Along each side of an indoor drone, this rail keeps walls away from two propellers of 165 mm radius whose axes stand 380 mm apart; it must take a 30 N knock from any direction, also at its ends. Seven posts with M3 threads and ends 5.5 mm across flats carry it: measured from the midpoint between the axes, outboard first and then fore or aft, they stand at (120.1, 0), (164.6, ±91.1), (135.8, ±325.8) and (-98.9, ±354.6) mm. It should shield each disc to at least 140 degrees from outboard, round toward nose or tail, and stay within 230 mm of the rotor axes; twelve are needed a year.

Six of the posts lie 192 mm from a rotor axis, so the rail is an arc of that radius round each rotor. A hollow curve of 95 mm radius joins the arcs without a kink and passes the middle post.

The band is 4.5 mm wide and 2 mm thick, with a 9 mm eye at each post. The free ends, at 144 degrees, are the hard place. A vertical 30 N there acts 77 mm from the last post. The plain band would see about 30 × 72 / 3 = 720 MPa beside the eye. I therefore swell it to 12 mm at that post, which gives 30 × 77 / 5.73 = 403 MPa across the hole. That rules out 6061 and suits 7075-T6, at about 500 MPa. Twist in the curved spans still needs a test.

Laser cutting follows the long curve without tooling. The swell still leaves 21 mm to the blade tips.

CAD program (FreeCAD, mm):

```python
"""Guard rail."""

import math
import FreeCAD as App
import Part
from FreeCAD import Vector

M3_CLEAR = 3.4
MOTOR_Y = 190
GUARD_R, WAIST_R, GUARD_END = 192, 95, 144
GUARD_RAIL = 2
GUARD_WIDTH, GUARD_ROOT, GUARD_EYE = 4.5, 12, 9
WAIST_CENTRE = math.sqrt((GUARD_R + WAIST_R) ** 2 - MOTOR_Y ** 2)
WAIST_X, WAIST_ANGLE = WAIST_CENTRE - WAIST_R, math.degrees(math.atan2(MOTOR_Y, WAIST_CENTRE))
POST_ANGLES = (-31, 45, 121)  # from outboard toward the nose or tail
SIDES = (1, -1)


def polar(radius, angle):
    return radius * math.cos(math.radians(angle)), radius * math.sin(math.radians(angle))


POST_HOLES = [(WAIST_X, 0), *[(polar(GUARD_R, a)[0], side * (MOTOR_Y + polar(GUARD_R, a)[1])) for side in SIDES for a in POST_ANGLES]]


def on_guard(radius, angle, side):
    x, y = polar(radius, angle)
    return Vector(x, side * (MOTOR_Y + y), 0)


def post_cylinders(diameter):
    return [Part.makeCylinder(diameter / 2, GUARD_RAIL, Vector(x, y, 0)) for x, y in POST_HOLES]


def guard_band():
    """An arc round each rotor, joined by a hollow curve at the waist; it has an eye at each post, and swells at the last, which carries the free end."""
    half, last = GUARD_WIDTH / 2, POST_ANGLES[-1]
    swell = 2 * last - GUARD_END
    arcs = []
    for out in (half, -half):
        widest = GUARD_R + math.copysign(GUARD_ROOT / 2, out)
        for side in SIDES:
            arcs.append(Part.Arc(*[on_guard(GUARD_R + out, a, side) for a in (-WAIST_ANGLE, 45, swell)]))
            arcs.append(Part.Arc(on_guard(GUARD_R + out, swell, side), on_guard(widest, last, side), on_guard(GUARD_R + out, GUARD_END, side)))
        arcs.append(Part.Arc(on_guard(GUARD_R + out, -WAIST_ANGLE, 1), Vector(WAIST_X + out, 0, 0), on_guard(GUARD_R + out, -WAIST_ANGLE, -1)))
    for side in SIDES:
        tip = on_guard(GUARD_R, GUARD_END, side) + Vector(*polar(half, side * (GUARD_END + 90)), 0)
        arcs.append(Part.Arc(on_guard(GUARD_R + half, GUARD_END, side), tip, on_guard(GUARD_R - half, GUARD_END, side)))
    outline = Part.Wire(Part.sortEdges([arc.toShape() for arc in arcs])[0])
    band = Part.Face(outline).extrude(Vector(0, 0, GUARD_RAIL))
    return band.fuse(post_cylinders(GUARD_EYE)).removeSplitter()


rail = guard_band().cut(post_cylinders(M3_CLEAR))

result = rail
Part.show(result)
```
